The motor that turns a robot's base stands on a printed nylon foot. The foot is drawn back to tension a belt and then locked by four screws, two in each side lug. The belt goes slack if the lugs give, so each lug needs something that takes the clamping.

Datum: the midpoint between a lug's two screws, on the base plate's top.
- Screws: M4 × 16, at ±9.5 mm along the belt's pull, tapped into a 6 mm plate; their tips may not stand out below.
- Clamp force: about 2 kN each.
- Adjustment: 4 mm along the pull.
- Belt pull on the whole foot: up to 160 N.
- The lug is 17 mm wide, 47.5 long and 11.5 high, and must keep nylon all round the part. From the datum it reaches 6.5 mm outward and 10.5 inward, 21 against the pull and 26.5 along it. Slots 7.5 mm wide in its top let the screw heads down to the part.
- Needed: 10 a year.

Nylon creeps under a screw head, so the clamp has to run from head to plate through metal only. I mill a 33 × 9 × 10 mm block from 6061-T6 and bond it into the lug. At 10 mm high, a 16 mm screw fills the 6 mm thread and ends flush below. The lug is 1.5 mm higher, but the heads pass through the slots in its top and press on the block alone.

Two 4.5 mm slots with 4 mm of travel allow the tensioning. They leave 2.25 mm at each side and 2.75 mm at the ends. A 7 mm head over such a slot bears on about 9 mm², or 215 MPa at 2 kN: the alloy takes that, nylon would not. Four screws at a friction of 0.15 hold 1,200 N against the belt's 160. The 2 mm corner radii suit both the cutter and the pocket. Outline and slots are cut in one set-up, then the block is faced to height.

The model, in FreeCAD:

```python
"""Foot shoe. Bonded into a lug of the motor's foot, so that the screws clamp metal only and the belt stays taut"""

import FreeCAD as App
import Part
from FreeCAD import Vector

foot_travel = 4
foot_shoe = (33, 9, 10)
foot_screws = (19, 63)
CLEARANCE = {2: 2.4, 2.5: 2.9, 3: 3.4, 4: 4.5, 5: 5.5}


def slots(d, start, end, spots, travel):
    r, half = d / 2, travel / 2
    openings = []
    for x, y in spots:
        a, b = Vector(x - half, y - r, start), Vector(x + half, y - r, start)
        c, e = Vector(x + half, y + r, start), Vector(x - half, y + r, start)
        wire = Part.Wire([
            Part.LineSegment(a, b).toShape(),
            Part.Arc(b, Vector(x + half + r, y, start), c).toShape(),
            Part.LineSegment(c, e).toShape(),
            Part.Arc(e, Vector(x - half - r, y, start), a).toShape(),
        ])
        openings.append(Part.Face(wire).extrude(Vector(0, 0, end - start)))
    return openings


length, width, height = foot_shoe
shoe_slots = [(side * foot_screws[0] / 2, 0) for side in (-1, 1)]

shoe = Part.makeBox(length, width, height, Vector(-length / 2, -width / 2, 0))
corners = [e for e in shoe.Edges if e.BoundBox.ZLength > height / 2]
shoe = shoe.makeFillet(2, corners)
for slot in slots(CLEARANCE[4], 0, height, shoe_slots, foot_travel):
    shoe = shoe.cut(slot)

result = shoe
Part.show(result)
```
